Covers on a robot's hull are screwed down on closed-cell foam gaskets 3 mm thick, which seal best when squeezed by about a third. Something at each screw has to end the squeeze there and carry the clamp force, up to 6 kN, from the cover, in most places aluminium, to the metal beneath. The gaskets have 10.7 mm holes at the screws, which are M6 in 32 places and M5 in 10. The piece should stay in its hole while the cover is lowered. The seams stay damp. At 42 on each robot the need is 2,520 a year.

A third off 3 mm leaves 2, so the stop is a flat ring cut from 2 mm sheet, and the sheet's own thickness sets the squeeze. A standard M6 washer is 1.6 thick and would crush the foam by nearly half.

The outside is 11, which is 0.3 more than the foam's hole, so the ring sticks there during assembly. The 6.6 bore clears M6 and serves the M5 screws too, which keeps it to one piece for all 42 places.

That leaves 61 mm² of face. Under 6 kN the pressure is 99 MPa, which even an aluminium cover bears. I use 304 because the ring lies unpainted in a damp joint. A laser cuts the year's need from part of one sheet, without a tool.

The part in OpenSCAD (millimetres):

```openscad
// Gasket stop. It sticks in a foam gasket's hole, so that the screw clamps through steel.

$fn = 96;

GASKET_T = 2;
GASKET_STOP_D = 11;

bore = 6.6;
d = GASKET_STOP_D;
length = GASKET_T;

eps = 0.01;

difference() {
    cylinder(d = d, h = length);
    translate([0, 0, -eps])
        cylinder(d = bore, h = length + 2 * eps);
}
```
